A quadcopter carries its 1.25 kg battery pack strapped on a flat top deck, and the front half of the pack needs something that stops it sliding and softens knocks. A 3 g jolt makes the pack push with 37 N, shared with the strap and a second support behind. From the point midway between the four arm pivots, which lies 10 mm aft of the deck's own centre, with y aft, a satellite cover ends at y -84 and the second support begins at y -15. Flush screw heads, 6.8 mm across, at (±19, -77) and (±28.5, -50.5) must stay reachable. An air window reaches x ±10 between y -56 and -43 and should not be shut off. We need 2,000 a year.

Grip and cushioning both point to rubber, and a flat shape can be die-cut from 3 mm sheet with one simple tool, then bonded to the deck. The pad runs from y -81 to -21, which leaves 3 mm to the satellite cover and about 6 mm to the support behind.

It is just under 44 mm across at its widest, so the pack rests on a broad base. The front corners draw in and pass the nearer screw heads by more than 3 mm. Behind a 15 mm bridge at the front the pad splits into two lobes. The gap between them leaves the middle of the air window open, and the bridge keeps the pad in one piece for placing. Most corners are rounded, by 1 to 5 mm.

The model, in FreeCAD:

```python
"""Front pad."""

from math import sin, tan
import FreeCAD as App
import Part
from FreeCAD import Vector

PAD_T = 3
FRONT_PAD = [(0, -81), (11, -80, 2), (22, -42, 5), (19, -27, 4), (8, -21, 1), (4, -25, 1), (8, -33, 1), (3, -38, 1), (3, -43, 1), (7, -49, 1), (6, -62, 1), (0, -66)]


def outline(corners):
    """A flat face through corners (x, y) or (x, y, radius)."""
    spots, bends, edges = [Vector(c[0], c[1], 0) for c in corners], [], []
    for k, p in enumerate(spots):
        r = corners[k][2] if len(corners[k]) > 2 else 0
        a, b = (spots[k - 1] - p).normalize(), (spots[(k + 1) % len(spots)] - p).normalize()
        half = a.getAngle(b) / 2
        bends.append((p + a * (r / tan(half)), p + (a + b).normalize() * (r / sin(half) - r), p + b * (r / tan(half))) if r else (p, p, p))
    for (start, middle, end), following in zip(bends, bends[1:] + bends[:1]):
        if (start - end).Length > 1e-6:
            edges.append(Part.Arc(start, middle, end).toShape())
        if (following[0] - end).Length > 1e-6:
            edges.append(Part.LineSegment(end, following[0]).toShape())
    return Part.Face(Part.Wire(edges))


def both(half):
    """The corners of one side, followed by their mirror images in x."""
    return half + [(-c[0], *c[1:]) for c in half[::-1] if c[0]]


result = outline(both(FRONT_PAD)).extrude(Vector(0, 0, PAD_T))
Part.show(result)
```
